The upper and lower skins of a drone's left wing are 0.9 mm polycarbonate and meet edge to edge along a straight leading edge. This piece lines them up from inside and carries the joint's shear, about 0.2 N per mm. Seen from the root, the free length between root rib and tip cap is 977 mm. At 9 mm behind the edge, counted here and below from the skins' inside, their inner faces lie 14.3 above and 5.0 below the seam at the root, and 13.0 and 3.7 at the tip; the other ribs begin 9.2 behind the edge. The wing sees -20 to 50 °C, over which its skins grow by 4.8 mm a metre. One goes into each of 150 aircraft a year.

A long strip glued to polycarbonate must grow with it, or the joint shears at every change of temperature. So I use the same plastic, vacuum-formed over a tool as a rounded channel. The shape is open to the rear and tapers gently, so it comes off the tool without a split.

The channel ends 9 mm behind the edge, which just clears the ribs, and starts 0.2 mm behind it, so it is 8.8 mm deep. It is 974 mm long, which leaves a small gap at either end. Its outside follows the skins at 0.2 mm distance for the glue. Each skin is bonded over at least 9 mm, so 0.2 N/mm makes only 0.02 MPa in the glue.

The wall is 0.6 mm. In shear it sees 0.2 / 0.6 = 0.33 MPa, so strength would allow less, but a strip this long has to keep its form while the skins are laid on it.

The part in CadQuery (millimetres):

```python
"""Left nose strip."""

import math
import cadquery as cq

SEAM = 0.09  # from a formed shell's rim to its parting
WING_JOINT = 680
TIP_CAP = 1680
HALF_SPAN = 1750
ROOT_LE, ROOT_TE, LE_SWEEP, TE_SWEEP = -149, 186, 0.045, -0.086
WING_ABOVE, WING_BELOW = (32, 23), (11, 6)  # at joint and tip, inside the skin
UPPER_CURVE, LOWER_CURVE = (0.33, 2.2, 1.7, 1), (0.24, 2, 1.25, 1)  # crest, fullness of the nose, powers of the run-out
NOSE_STRIP = (9, 0.6)
WING_STRIP_SPAN = (WING_JOINT + 14, TIP_CAP - 12)
Y = cq.Vector(0, 1, 0)
Z = cq.Vector(0, 0, 1)
SIDES = (1, -1)


def sin(angle):
    return math.sin(math.radians(angle))


def cos(angle):
    return math.cos(math.radians(angle))


def root_of(f, low, high):
    for _ in range(32):
        middle = (low + high) / 2
        low, high = (middle, high) if f(middle) < 0 else (low, middle)
    return low


def steps(start, end, count):
    return [start + (end - start) * k / count for k in range(count + 1)]


def quadrant(p, q, count):
    """Points on a^p + b^q = 1, from (0, 1) to (1, 0)."""
    turns = [90 * k / count for k in range(1, count)]
    reach = [root_of(lambda r: (r * sin(t)) ** p + (r * cos(t)) ** q - 1, 0, 1.5) for t in turns]
    return [(0, 1), *((r * sin(t), r * cos(t)) for r, t in zip(reach, turns)), (1, 0)]


def contour(le, te, crest_z, curve):
    """One side of an aerofoil, as (y, z) from the leading to the trailing edge."""
    share, n, p, q = curve
    crest = le[0] + share * (te[0] - le[0])
    nose = [(crest + (le[0] - crest) * a, le[1] + (crest_z - le[1]) * b) for a, b in quadrant(n, n, 14)[:0:-1]]
    return nose + [(crest + (te[0] - crest) * a, te[1] + (crest_z - te[1]) * b) for a, b in quadrant(p, q, 16)]


def grown(line, by, side):
    """A contour across x, moved out along its normals; its leading edge keeps its height."""
    ways = [line[min(k + 1, len(line) - 1)] - line[max(k - 1, 0)] for k in range(len(line))]
    return [
        line[0] - Y * by,
        *(p + cq.Vector(0, -t.z, t.y).normalized() * (side * by) for p, t in zip(line[1:], ways[1:])),
    ]


def foil_wire(line, x, by, parameters=None, last=26):
    """Closed outline of an aerofoil's front, so far outside its inner contours, and its spline's parameters."""
    upper, lower = (grown(line(x, side), by, side) for side in SIDES)
    first = 1 + (by < -0.3)
    points = [*upper[last:first - 1:-1], (upper[0] + lower[0]) * 0.5, *lower[first:last + 1]]
    if parameters is None:
        parameters = [0.0]
        for a, b in zip(points, points[1:]):
            parameters.append(parameters[-1] + math.sqrt((b - a).Length))
    spline = cq.Edge.makeSpline(points, parameters=parameters)
    return cq.Wire.assembleEdges([spline, cq.Edge.makeLine(points[-1], points[0])]), parameters


def foil_solid(line, x0, x1, by):
    wires, parameters = [], None
    for x in steps(x0, x1, 3):
        wire, parameters = foil_wire(line, x, by, parameters)
        wires.append(wire)
    return cq.Solid.makeLoft(wires)


def wing_foil(x, side):
    le, te = ROOT_LE + LE_SWEEP * (x - WING_JOINT), ROOT_TE + TE_SWEEP * (x - WING_JOINT)
    (root, tip), curve = (WING_ABOVE, UPPER_CURVE) if side > 0 else (WING_BELOW, LOWER_CURVE)
    return (le, side * SEAM), (te, side * SEAM), side * (root + (tip - root) * (x - WING_JOINT) / (HALF_SPAN - WING_JOINT)), curve


def wing_line(x, side):
    return [cq.Vector(x, y, z) for y, z in contour(*wing_foil(x, side))]


def leading_edge(foil, span):
    """The place at the start of a straight leading edge; its x runs along it and its z points forward."""
    start, end = (cq.Vector(x, foil(x, 1)[0][0], 0) for x in span)
    return cq.Location(cq.Plane(start, end - start, (end - start).cross(Z)))


WING_NOSE = leading_edge(wing_foil, WING_STRIP_SPAN)


def nose_solid(line, span, edge, by):
    return cq.Workplane(obj=foil_solid(line, span[0] - 20, span[1] + 20, by).moved(edge.inverse))


def nose_strip(line, span, edge):
    """It lies inside the leading edge, lines up the two skins, and makes their butt a lap."""
    depth, wall = NOSE_STRIP
    return (
        cq.Workplane("XY", origin=(0, 0, -depth))
        .box(span[1] - span[0], 60, depth + 5, centered=(False, True, False))
        .intersect(nose_solid(line, span, edge, -0.2))
        .cut(nose_solid(line, span, edge, -0.2 - wall))
    )


result = nose_strip(wing_line, WING_STRIP_SPAN, WING_NOSE)
```
